A robot's cast turret is open at the top so that its swing motor and plugs can be reached. The part wanted closes that opening against paper dust and comes off for service; 200 are needed a year. Its seat is a flat rim, which rises 6.3° toward the front. Measured in the rim from the swing axis, the opening's outline is a 180 mm radius at the rear, a straight side 101 mm toward the robot's arm, and a straight front 75 mm ahead, where the casting's roof begins, 12 mm thick and open beneath. M5 threads lie at (−152, −40), (−150, 58), (−92, 132) and (56, −56), with x ahead and y away from the arm. The motor's round end, 91 mm across, is centred at y = 92 and stands 52 mm above the rim. Below that end its housing, 128 mm across, stands 18 mm above the rim, and behind it the power plug reaches back to x = −130 between y = 32 and 94, 25 mm above the rim. The arm sweeps past the straight side, so nothing may pass a plane that leans inward 26° from upright there. It carries no load but its own weight and a leaning hand.

This is a large, light, doubly curved shell. Injection-moulded ABS gives the curve, takes paint, and at 200 a year the mould replaces a lot of hand-laid work.

The shell continues the casting's shape over the motor, with a 3 mm wall, which thins to 2.55 mm at the rear of the rim. Toward the arm it has a flat that leans inward 26°, as the sweep demands. A front wall 0.4 mm off the casting's roof at the rim would drop in without rubbing, but its draft would open that gap to 1.5 mm at the top and let paper dust in. So the wall stands 2 mm off the roof at the rim and 3.1 mm at the top, and a strip of soft polyurethane foam, 5 mm thick and 10 mm wide, is stuck on its face along the roof's edge, down to the rim at both ends. The gap squeezes the strip by three fifths at the rim and by over a third at the top; if the cast edge lies 1 mm further off, 0.9 mm of squeeze is left there. The cover is set down 3 mm behind its place and pushed forward, so that the strip is pressed and not dragged; the motor's housing leaves 4 mm for that.

Everything narrows away from the rim so that the mould opens straight: the front by 1°, the sides by 1.5°. The four screws sit in deep wells that widen upward by 1°, with a 4 mm floor under the heads. Each well has only 1.8 mm of wall, blended into the shell, which keeps thick spots and sink marks small.

The part in CadQuery (millimetres):

```python
"""Turret cover."""

import math
import cadquery as cq

DRAFT = 1.5
CLEAR = {3: 3.4, 4: 4.5, 5: 5.5, 6: 6.6, 8: 9, 10: 11, 12: 13.5, 16: 18}
SINK = {3: 6.5, 4: 8, 5: 10, 6: 11, 8: 15, 10: 18, 12: 20, 16: 26}

SKIRT_TOP = 208
TURRET_FLOOR = 194
BOWL_R = 180
BOWL_LEAN = [(205, 3), (235, 29), (270, 57), (305, 81), (350, 107), (400, 124)]  # height, how far the front stands ahead
ROOF = [(-200, 284), (-156, 335), (-113, 364), (-59, 383), (-6, 391), (75, 391), (120, 387), (158, 371), (190, 338), (236, 272), (262, 232)]  # x, height
SCOOP = [(-186, 215), (-130, 249), (-101, 296)]  # y, z of the hollow that clears the upper arm
RIM_Z, RIM_TILT, RIM_END, FACET_LEAN = 318, 6.3, 75, 26  # seam of the cover, and the lean of the face above it
HUMP_BLEND = 8
COVER_WALL, COVER_FLOOR, MOULD_DRAFT = 3, 4, 1  # of the moulded covers; the floor lies under their screws' heads
BOSS_WALL = 1.8
ROOF_GAP = 2  # from the front wall to the casting's roof, at the rim; a foam strip 5 thick and 10 wide on the wall closes it
TURRET_COVER_SCREWS = [(-152, -40), (-150, 58), (-92, 132), (56, -56)]
SIDE = cq.Location(cq.Plane((0, 0, 0), (1, 0, 0), (0, -1, 0)))  # x ahead, y up
RIM = cq.Location((0, 0, RIM_Z), (0, 1, 0), -RIM_TILT)  # of the turret


def section(x, y0, y1, width, slope, n=5):
    """The outline across X at x: y0 to y1 high, width to either side. n: 2 an ellipse, 3 full, 6 nearly square. Both halves lean in from the middle by slope, the draft."""
    y, half, edges = (y0 + y1) / 2, (y1 - y0) / 2, []
    lean = min(slope * width, 0.6 * half)
    turns = [k * math.pi / 400 for k in range(401)]
    rise = [abs(math.sin(t)) ** (2 / n) if 0 < k < 400 else 0 for k, t in enumerate(turns)]
    for high in (width, -width):
        fine = [cq.Vector(x, y + (half - lean * r) * math.copysign(abs(math.cos(t)) ** (2 / n), math.cos(t)), high * r) for t, r in zip(turns, rise)]
        run = [0]
        for a, b in zip(fine, fine[1:]):
            run.append(run[-1] + (b - a).Length)
        points, i = [fine[0]], 0
        for k in range(1, 12):
            s = run[-1] * k / 12
            while run[i + 1] <= s:
                i += 1
            points.append(fine[i] + (fine[i + 1] - fine[i]) * ((s - run[i]) / (run[i + 1] - run[i])))
        points.append(fine[-1])
        ways = [cq.Vector(0, -lean, way * high).normalized() * (run[-1] / 12) for way in (1, -1)]
        edges.append(cq.Edge.makeSpline(points, tangents=ways, parameters=list(range(13)), scale=False))
    return cq.Wire.assembleEdges(edges)


def even(rows):
    """Rows at even steps, on curves that pass through the given ones and never overshoot them: a loft through uneven sections bulges."""
    steps = [math.hypot(b[0] - a[0], b[1] - a[1]) for a, b in zip(rows, rows[1:])]
    rates = [[(v - u) / h for u, v in zip(a, b)] for a, b, h in zip(rows, rows[1:], steps)]
    slopes = [rates[0], *([2 * p * q / (p + q) if p * q > 0 else 0 for p, q in zip(a, b)] for a, b in zip(rates, rates[1:])), rates[-1]]
    out, count = [], min(max(round(sum(steps) / 15), 20), 40)
    for i in range(count):
        s, k = i * sum(steps) / (count - 1), 0
        while k < len(steps) - 1 and s > steps[k]:
            s, k = s - steps[k], k + 1
        t, h = s / steps[k], steps[k]
        out.append([(1 + 2 * t) * (1 - t) ** 2 * a + t * (1 - t) ** 2 * h * p + t * t * (3 - 2 * t) * b + t * t * (t - 1) * h * q for a, b, p, q in zip(rows[k], rows[k + 1], slopes[k], slopes[k + 1])])
    return out


def body(rows, wall):
    """A smooth solid along X under a roof through rows (x, height). With wall: the room inside, which runs past the open ends."""
    if wall:
        near = [(rows[max(k - 1, 0)], rows[min(k + 1, len(rows) - 1)]) for k in range(len(rows))]
        rows = [(x, z - wall * math.hypot(1, (b[1] - a[1]) / (b[0] - a[0]))) for (x, z), (a, b) in zip(rows, near)]
        rows = [(rows[0][0] - 1, rows[0][1]), *rows[1:-1], (rows[-1][0] + 1, rows[-1][1])]
    rows = even(rows)
    near = [(rows[max(k - 1, 0)], rows[min(k + 1, len(rows) - 1)]) for k in range(len(rows))]
    steep = [min(math.hypot(1, abs(b[1] - a[1]) / (b[0] - a[0])), 4) for a, b in near]
    return cq.Solid.makeLoft([section(x, 120 + wall, z, 190 - wall, math.tan(math.radians(DRAFT)) * s).moved(SIDE) for (x, z), s in zip(rows, steep)])


def hump(wall, draft=0):
    """The turret's bowl under its roof, scooped on the arm's side; with a wall, the room inside it."""
    slots = []
    for z, lean in BOWL_LEAN:
        d = 2 * (BOWL_R - wall - (z - RIM_Z) * math.tan(math.radians(draft)))
        height = z if z > SKIRT_TOP or not wall else TURRET_FLOOR
        slots.append(cq.Workplane(origin=(lean / 2 - 0.15 * wall, 0, height)).slot2D(lean + d, d).val())
    shape = cq.Workplane(obj=cq.Solid.makeLoft(slots)).intersect(cq.Workplane(obj=body(ROOF, wall)))

    (y0, z0), middle, (y1, z1) = SCOOP
    scoop = (
        cq.Workplane("YZ")
        .moveTo(y0, z0)
        .threePointArc(middle, (y1, z1))
        .lineTo(y1, 450)
        .lineTo(-260, 450)
        .lineTo(-260, z0)
        .close()
    )
    if wall:
        scoop = scoop.offset2D(wall)
    shape = shape.cut(scoop.extrude(300, both=True))

    facet = RIM * cq.Location((0, y1 - 0.5, 0), (1, 0, 0), 90 - FACET_LEAN)
    shape = shape.cut(cq.Workplane(cq.Plane(facet)).workplane(offset=-wall).center(0, 60).rect(700, 140).extrude(60 + wall))

    halves = sorted(shape.faces().vals(), key=lambda face: face.BoundingBox().zmax)[-2:]
    roof = [edge for half in halves for edge in half.Edges()]
    blend = [edge for edge in roof if sum(edge.isSame(other) for other in roof) == 1]
    if not wall:
        lip = shape.faces("%CYLINDER").edges().filter(lambda edge: edge.positionAt(0.5).z < middle[1])
        blend += lip.vals()
    return shape.newObject(blend).fillet(HUMP_BLEND - wall)


def turret_dome(wall):
    """The turret cover's shape, standing on its rim."""
    block = cq.Workplane(origin=(RIM_END - ROOF_GAP - 200 - wall, 0, 0)).rect(400, 500).extrude(150, taper=MOULD_DRAFT)
    dome = cq.Workplane(obj=hump(wall, DRAFT).val().moved(RIM.inverse)).intersect(block)
    if wall == COVER_WALL:
        dome = dome.faces("%PLANE").faces(">X").edges("not <Z").fillet(COVER_WALL / 2)
    return dome


def cover_room(spots, m):
    """The hollow of a cover, blended into its bosses."""
    room = turret_dome(COVER_WALL)
    for x, y in spots:
        boss = cq.Workplane(origin=(x, y, 0)).circle(SINK[m] / 2 + BOSS_WALL).extrude(100, taper=-MOULD_DRAFT)
        room = room.cut(boss)
        room = (
            room.faces("%CONE")
            .filter(lambda face: math.hypot(face.Center().x - x, face.Center().y - y) < 5)
            .edges()
            .filter(lambda edge: edge.geomType() != "LINE" and edge.Center().z > COVER_FLOOR)
            .fillet(BOSS_WALL / 2)
        )
    return room


spots = TURRET_COVER_SCREWS
m = 5

cover = turret_dome(0).cut(cover_room(spots, m))

# In those bosses, for the screws' heads.
for x, y in spots:
    cover = cover.cut(cq.Workplane(origin=(x, y, COVER_FLOOR)).circle(SINK[m] / 2).extrude(100 - COVER_FLOOR, taper=-MOULD_DRAFT))
    cover = cover.cut(cq.Workplane(origin=(x, y, -1)).circle(CLEAR[m] / 2).extrude(COVER_FLOOR + 1))

result = cover
```
